Two battery trays of 28 kg slide side by side into a steel rack case. Please design the wall that guides and carries a tray's left flank; 4,000 a year.

Heights are from the floor's top face, depths from the back of the front frame. The tray's underside runs at 1.7 mm on 0.5 mm nylon tape, and its lid tops out at 111.9. The frame's header rests at 114.3. The bulkhead stands at 529.2, with a foot on the floor from 516.4. Its slot is 31 high from 42.2 and 1.6 wide, or 2.8 for two walls back to back.

A front plate must hang here while its screws are driven. It lies 1.2 to 2.4 mm ahead of the datum, and the top edge of its slot is at 59.6. That slot is 16 high and 3.6 wide; where the frame stands between wall and plate, it has a slot as wide, 20 high from 41.6.

Drawn out 360 mm, the tray has its centre of gravity 100 mm ahead of the wall, and its tail bears 160 mm behind the wall's front end. Installed, it may be pulled forward with 250 N, half on each side.

The wall has to carry a tray and also stop it from tipping, so it is a channel: the lower flange is the runner and the upper one holds the lid down. With the tray out, each side carries 137 N. The tail then pushes up with 137 x 100/160 = 86 N, and the front presses down with 223 N; the web, as a deep beam, passes both on to header and bulkhead.

The channel is 114.3 mm high, which fills the space under the header and leaves 1.2 mm over the lid. Its flanges are 15 mm wide. They end at 512.2 mm, clear of the bulkhead's foot; only the web runs on, and its 30 mm tenon rests in the slot.

At the front, a hook with a 45° upper slope stands 8 mm out. The plate's own weight slides it down and back against the frame. As drawn, though, the hook doesn't pass the frame's slot when the wall slides in under the header: its top is at 62.2, and the slot ends at 61.6. The top must be cut 1 mm lower, which clears the slot by 0.4 mm and still stands 1.6 mm above the plate's edge.

DC01 sheet, 1.2 mm, folds and spot welds well. A laser cuts hook and tenon in the same outline, without special punches. Powder coat follows welding.

The model, in CadQuery:

```python
"""Left bay wall. Up is -x, and x = 0 lies 57.15 above the floor's top face; y is the depth, and the flanges point to +z."""

import cadquery as cq

T, R = 1.2, 1.2  # sheet thickness and inside bend radius
RELIEF, LAP = 3, 14  # corner relief and spot-welded lap
BEZEL = 34
MOUTH = 115.5  # top of the tray opening
BAT_L = 151
BAT_W = 65
SLACK_L = 4
TRAY_L = 3 * BAT_L + BAT_W + 2 * T + SLACK_L
TRAY_Y = BEZEL + 6
BULKHEAD = TRAY_Y + TRAY_L
WALL_L, WALL_H, WALL_FLANGE = BULKHEAD - BEZEL - T, MOUTH - T, 15
RUNNER_L = WALL_L - LAP - RELIEF
TENON = 30
CLEAT_H, CLEAT_OUT = 14, 8
UP = (True, False, False)

side = -1

cleat = [(-CLEAT_H, 0), (CLEAT_OUT - CLEAT_H, -CLEAT_OUT), (5, -CLEAT_OUT), (5, -5), (0, 0)]  # the retaining plate hangs on its slope

inside = (
    cq.Workplane("XY", origin=(0, 0, T))
    .box(WALL_H - 2 * T, RUNNER_L, WALL_FLANGE - T, centered=UP)
    .edges("|Y and <Z")
    .fillet(R)
)
channel = (
    cq.Workplane("XY")
    .box(WALL_H, RUNNER_L, WALL_FLANGE, centered=UP)
    .edges("|Y and <Z")
    .fillet(R + T)
    .cut(inside)
)

web = cq.Workplane("XY").box(WALL_H - 2 * RELIEF, WALL_L, T, centered=UP)
tenon = cq.Workplane("XY").box(TENON, WALL_L + RELIEF, T, centered=UP)  # rests in the bulkhead
hook = cq.Workplane("XY").polyline([(side * up, y) for up, y in cleat]).close().extrude(T)

result = channel.union(web).union(tenon).union(hook)
```
